- Upright wall across a mobile robot's welded steel frame. It ties floor, side walls, two posts and a front shelf together where the battery passes through.
- Datum: x from the centreline, z from the ground.
- Floor: top at z 34.76, 4.76 mm thick, with slots of 30.4 × 3.44 mm at x ±130.
- Behind it: 50 mm square posts at x ±119.5 to ±169.5, and side walls out to x ±172.5.
- In front: a shelf with its top at z 131.35. Above that height the side walls run on forward over this part.
- Through it: a battery tray 182.8 mm wide, with the battery's top at z 122.7.
- Over it: an electronics tray, underside at z 151.
- Each front castor pushes up with as much as 950 N, up to 175 mm ahead, shared with the side walls.
- Dry indoor use, 300 frames a year.

The battery's way takes most of the middle, so the question is how much steel stays above it. The opening is 183.6 mm wide and reaches z 125, which leaves 0.4 mm beside the tray and 2.3 mm over the battery.

If the top edge ran level at z 131.35, only 6.35 mm would bridge the opening. Between x ±120 the edge therefore rises to z 143. The bridge is then 18 mm deep and still 8 mm below the electronics tray. Further out it drops back to 131.35, under the side walls.

The legs are 81 mm wide and back the full width of both posts. Two tabs, 30 mm wide and 4 mm deep, drop into the floor's slots and end just short of its underside.

It is laser-cut from 3.04 mm S235, which fits those slots, and is welded and coated with the frame.

CAD program (FreeCAD, mm):

```python
"""Cross member, drawn flat: x from the centreline, y up from the ground (z in the brief), thickness toward the robot's front."""

import FreeCAD as App
import Part
from FreeCAD import Vector

SHEET = 1.9
WALL_T = 3.04
FLOOR_T = 4.76
SEAT_T = 6.35
SIDES = (1, -1)
FLOOR_Z = 30
SEAT_Z = 125
FLOOR_TOP, SEAT_TOP = FLOOR_Z + FLOOR_T, SEAT_Z + SEAT_T
BAY_HALF = 169.5
WALL_OUT = BAY_HALF + WALL_T
TAB = 30
TAB_DEPTH = 4
TAB_PLAY = 0.4
WEB_TAB = 130
ARCH_HALF, ARCH_TOP = 120, 143  # the cross member's arch over the battery
BATTERY = (176, 560, 86)
BATTERY_PLAY = 1.5
BATTERY_TRAY_HALF = BATTERY[0] / 2 + BATTERY_PLAY + SHEET


def patch(x0, y0, x1, y1, radius=0):
    """A rectangle between two corners."""
    area = Part.makeBox(x1 - x0, y1 - y0, WALL_T, Vector(x0, y0, 0))
    if radius:
        area = area.makeFillet(radius, [e for e in area.Edges if e.BoundBox.ZLength > WALL_T / 2])
    return area


def tab(at):
    return patch(at - TAB / 2, FLOOR_TOP - TAB_DEPTH, at + TAB / 2, FLOOR_TOP)


member = patch(-WALL_OUT, FLOOR_TOP, WALL_OUT, SEAT_TOP)
member = member.multiFuse(
    [tab(side * WEB_TAB) for side in SIDES]
    + [patch(-ARCH_HALF, FLOOR_TOP, ARCH_HALF, ARCH_TOP, 6)]
)
member = member.cut(patch(-BATTERY_TRAY_HALF - TAB_PLAY, 0, BATTERY_TRAY_HALF + TAB_PLAY, SEAT_Z, 3))

result = member.removeSplitter()
Part.show(result)
```
